The upper body of a tray-carrying robot is built on this part. It takes four rails on top and stands on four posts.

Origin: the chassis middle; x forward, y left; mm. Your underside is at z = 262.5.

- Posts: x = ±150, y = ±135, M8 from above.
- Rails: steel feet on your top face, M6 at x = 123, 208, -137 and -222, each at y = ±21 and ±95.
- Shell lugs lie on top at x = ±192, y = ±145, 16 wide, and run outward into the shells; M4. The front two hang 2.5 above your top face and slide up and down on pegs.
- Floor liner: M4 at x = ±105, y = ±55.
- Cable conduit, 25 across, at (122, 135). Cables spread in the middle.
- The shells leave a 530 x 460 plan, R78 corners, less 9.7 all round. Its sides are widest at x = 0, where they lean in by 1.5 degrees each way, and bow at R3000; its ends bow at R1600.

Load: 640 N of weight, and a moment of 150 N m about y through the front rails when someone pushes the handle. Spills may reach it. Build rate 2,000 a year.

Rails and posts don't stand over one another, so this plate works in bending. I choose 6061-T6 aluminium, 6.35 mm, which is stiff for its weight and thick enough for M4 threads cut straight into it. It is laser-cut, drilled, tapped and powder coated.

The outline follows the shells at 11 mm inside their plan, which leaves over 1 mm of air. A window of 170 x 230 with R40 corners saves weight and lets cables spread.

The handle's 150 N m is largest at the front posts and fades to nothing at the rear ones. Where the window reaches its full width, about 97 N m remain on 205 mm of plate. The weight adds to a forward push: with 320 N on each pair of rails, 68 mm outside the front posts and 82 mm outside the rear ones, it bends the plate by another 23 N m there. 120,000 / 1380 = 87 MPa, about a third of yield.

The rails' feet are screwed from above into sixteen clinch nuts M6 pressed in from below. Four notches, 20 mm wide, free the shells' lugs where they thicken toward the wall. The conduit's hole is 25.2 mm.

The model, in CadQuery:

```python
"""Floor plate."""

from math import cos, radians, sin
import cadquery as cq

WALL = 3
SHEET = 3.04
THICK = 6.35
CLEAR = {2.9: 3.4, 3: 3.4, 3.5: 4, 4: 4.5, 5: 5.5, 6: 6.6, 8: 9}
CLINCH_HOLE = {3: 4.2, 4: 5.4, 6: 8.7}
LUG_W = 16
SIDE_R, SIDE_LEAD = 3000, 1.5
BODY = (265, 230, 78, 1600)
REAR, FRONT = -1, 1
LINING = {REAR: (219, 209, 58, None), FRONT: (205, 209, 52, None)}
FLOOR_SCREW = (105, 55)
SILL_LUG = (192, 145)
FOOT_HOLE = 14
SLOT_POST = (150, 135)
TRUNK = (122, 135)
TRUNK_HOLE = 25.2
FLOOR_PLATE_Z, FLOOR_PLATE_INSET, FLOOR_WINDOW = 262.5, 11, (170, 230, 40)
FLOOR_FACE = FLOOR_PLATE_Z + THICK
RAIL_T = 20
RAIL_W = 40
RAIL_Y = 58
RAIL_BACK = {end: LINING[end][0] + WALL + RAIL_T for end in (REAR, FRONT)}
GUSSET_FEET = (-95, -10)


def both(points):
    return [(x, side * y) for x, y in points for side in (1, -1)]


def corners(x, y):
    return both([(x, y), (-x, y)])


def level(z):
    return cq.Workplane("XY", origin=(0, 0, z))


def prism(size, inset, z0, z1):
    """Half of the body, from x = 0 to the front end."""
    length, width, corner, crown = size
    lead = radians(SIDE_LEAD)
    height = z1 - z0
    half = level(z0).box(length - inset + 5, 3 * width, height, centered=(False, True, False))
    for centre in both([(-SIDE_R * sin(lead), width - SIDE_R * cos(lead))]):
        half = half.intersect(level(z0).pushPoints([centre]).circle(SIDE_R - inset).extrude(height))
    # the crown's seam lies on the far side, away from the plate
    crown_plane = cq.Plane(origin=(length - crown, 0, z0), xDir=(-1, 0, 0), normal=(0, 0, 1))
    half = half.intersect(cq.Workplane(crown_plane).circle(crown - inset).extrude(height))
    return half.edges("|Z").edges(">X").fillet(corner - inset)


def windows(spots, length, width, radius):
    return (
        level(FLOOR_PLATE_Z)
        .pushPoints(spots)
        .rect(length, width)
        .extrude(THICK)
        .edges("|Z")
        .fillet(radius)
    )


RAIL_X = {end: end * (RAIL_BACK[end] - RAIL_T / 2) for end in (REAR, FRONT)}
GUSSET_FOOT_Y = RAIL_W / 2 + SHEET + FOOT_HOLE
GUSSET_SPOTS = both([(RAIL_X[end] + end * x, RAIL_Y + side * GUSSET_FOOT_Y) for end, side in corners(1, 1) for x in GUSSET_FEET])

front = prism(BODY, FLOOR_PLATE_INSET, FLOOR_PLATE_Z, FLOOR_FACE)
plate = (
    front.union(front.rotate((0, 0, 0), (0, 0, 1), 180))
    .cut(windows(corners(SILL_LUG[0] + 48, SILL_LUG[1]), 80, LUG_W + 4, 2))
    .cut(windows([(0, 0)], *FLOOR_WINDOW))
)

result = (
    plate.faces(">Z")
    .workplane(origin=(0, 0, FLOOR_FACE))
    .pushPoints([TRUNK])
    .hole(TRUNK_HOLE)
    .pushPoints(corners(*SLOT_POST))
    .hole(CLEAR[8])
    .pushPoints(GUSSET_SPOTS)
    .hole(CLINCH_HOLE[6])
    .pushPoints(corners(*SILL_LUG) + corners(*FLOOR_SCREW))
    .hole(4)
)
```
